- Carries one end of a robot's rear shaft and slides along the inside of the hull's wall to tension a track; 200 a year, the same part left and right.
- Datum: shaft axis on the wall's inner face, X forward, Z up, mm.
- Bearing: spherical, ring 31.75 × 14.3, ball 16.7 wide and flush with the wall's face. A washer on the shaft, 28.6 across, lies against the ball's inner end and must turn clear of the block.
- Travel: 8 aft, 11 forward. In working positions it covers the wall's shaft slot, 32.5 high, X −24 to 27.
- M4 lock screws come through the wall at X ±14, Z ±22.5.
- Behind: the tail's inner face at X −43, with two M5 pull screws at Z ±10, 8.5 from the wall. The floor, at Z −35, rises 20° aft of X −7.5.
- Ahead, at the left block only: a gearhead at X 51 and, bearing on it, an M5 jack screw at Z 0, 8.5 from the wall, which takes the chain's pull, up to 2.3 kN at this bearing.

The block has to hold a bearing, cover a slot and take screws from three directions, so it is milled from 6061-T6. It is 70 mm long, 54 high and 17 thick.

The bearing's seat is bored 0.03 mm under the ring and 15.5 mm deep, which puts the ball flush with the wall. Behind it a 1.5 mm shoulder with a 29.5 mm hole stops the ring.

The rear corners are cut back by 15 × 8 mm. At full aft travel a square corner would stand at Z −27, where the rising floor is already at about −22.

Four M4 threads lock the block to the wall. Two M5 threads in the rear face take the pull screws and one in the front face takes the jack screw. They are drilled 18.5 mm deep at full diameter, which leaves 1.6 mm of wall between the front hole and the bearing if the hole's bottom is flat, as drawn. A common drill's 118° point would go 1.3 mm further and leave only 0.4 mm, so the front hole must be finished to depth with a flat-bottomed drill. The outline is symmetrical about the shaft's height, so one part serves both sides.

CAD program (build123d, mm):

```python
"""Tension block. The face that slides on the wall is on top; the hole in its front takes the flipper chain's jack screw."""

from build123d import *

LEAD_IN = 0.4
BEARING_D = 31.75
BEARING_W = 14.3
BALL_W = 16.7
BLOCK_X, BLOCK_H, BLOCK_T, BLOCK_TAPER = (-34, 36), 54, 17, (15, 8)  # it covers the wall's slots, and its taper clears the tail's ramp
BLOCK_BORE, BLOCK_SEAT, BLOCK_SHOULDER_D = BEARING_D - 0.03, (BALL_W + BEARING_W) / 2, 29.5  # the ball ends flush with the wall's inner face
LOCK_SCREWS = [(x, z) for x in (-14, 14) for z in (-22.5, 22.5)]
TENSION_Z = 10
TENSION_DEPTH, TENSION_DRILL = 17, 18.5


def rims(part, radius):
    """The circular edges of that radius."""
    return part.edges().filter_by(GeomType.CIRCLE).filter_by(lambda e: abs(e.radius - radius) < 1e-3)


rear, front = BLOCK_X
half = [(front, BLOCK_H / 2), (rear + BLOCK_TAPER[0], BLOCK_H / 2), (rear, BLOCK_H / 2 - BLOCK_TAPER[1])]
with BuildPart() as block:
    with BuildSketch():
        Polygon(*half, *[(x, -y) for x, y in half[::-1]], align=None)
    extrude(amount=-BLOCK_T)
    CounterBoreHole(BLOCK_SHOULDER_D / 2, BLOCK_BORE / 2, BLOCK_SEAT)
    chamfer(rims(block, BLOCK_BORE / 2).sort_by(Axis.Z)[-1], LEAD_IN)
    with Locations(*LOCK_SCREWS):
        Hole(4 / 2)
    for x, outward, screws in ((rear, -1, 2), (front, 1, 1)):
        with Locations(Plane((x, 0, -BLOCK_T / 2), x_dir=(0, 1, 0), z_dir=(outward, 0, 0))), GridLocations(2 * TENSION_Z, 0, screws, 1):
            CounterBoreHole(4.2 / 2, 5 / 2, TENSION_DEPTH, TENSION_DRILL)

result = block.part
```
